Across the front of a drilling rig lies a hollow beam from which two outriggers slide, one to each side. Each outrigger is 290 mm square over its slide strips, which are dressed to suit each beam. Its end plate, when drawn in, begins 1,170 mm from the rig's centre. Each is moved by a cylinder inside the beam, held by an upright 50 mm pin, 80 mm from the centre. Two 14 mm hoses enter from above in the middle. The beam is welded to frame sides whose outer faces are 450 mm from the centre. A 60 mm collar rings each end, and a 20 mm plate doubles the floor from 180 mm outward. Run out, one jack pushes up with 320 kN at 1,890 mm. The height available is 340 mm. One per rig, twelve a year.

The outriggers need a square, straight bore, so the beam is a rolled box section sawn to length. A 320 × 320 × 14 mm tube is 292 mm inside, which leaves 1 mm on each side of the strips. A rolled tube may be 2 or 3 mm off its size, so the strips are dressed to suit each beam. The usual stock sizes are 300 mm, too small for the outriggers, and 350 mm, too high, so this one must be ordered from a mill that rolls it.

It is 2,330 mm long. Each end stops 5 mm short of the outrigger's end plate, so the outrigger keeps as much length in the beam as it can.

The jack bends the beam most beside the frame: 320 kN × 1.44 m = 461 kN·m. The tube's own section modulus, with its rounded corners, is 1.60 million mm³, which gives about 288 MPa without the doubled floor. That needs S355 and leaves a margin of only 1.2, and almost none at the worst spot, so the beam must be load-tested.

Two 50 mm holes through top and bottom take the cylinder pins. They lie near the centre, inside the frame sides, where a single loaded jack bends the beam less. One 40 mm hole, in the top wall only, lets the hoses in.

The model, in CadQuery:

```python
"""Jack beam. It runs along Z from its left end; the rig's centre is at z = 1165, and +Y is up."""

import cadquery as cq

OUTER = 320
OUTER_WALL = 14
JACK_BEAM_HALF = 1165
OUTRIGGER_PIN_Y = 80
OUTRIGGER_PIN = 50
SIDES = (1, -1)


def box_tube(size, wall, length):
    bore = (
        cq.Workplane("XY")
        .rect(size - 2 * wall, size - 2 * wall)
        .extrude(length)
        .edges("|Z")
        .fillet(wall)
    )
    return (
        cq.Workplane("XY")
        .rect(size, size)
        .extrude(length)
        .edges("|Z")
        .fillet(2 * wall)
        .cut(bore)
    )


PIN_AXIS = cq.Workplane("XZ", origin=(0, 0, JACK_BEAM_HALF))

pin_holes = (
    PIN_AXIS
    .pushPoints([(0, s * OUTRIGGER_PIN_Y) for s in SIDES])
    .circle(OUTRIGGER_PIN / 2)
    .extrude(OUTER, both=True)
)
top_hole = PIN_AXIS.circle(40 / 2).extrude(-OUTER)

result = box_tube(OUTER, OUTER_WALL, 2 * JACK_BEAM_HALF).cut(pin_holes).cut(top_hole)
```
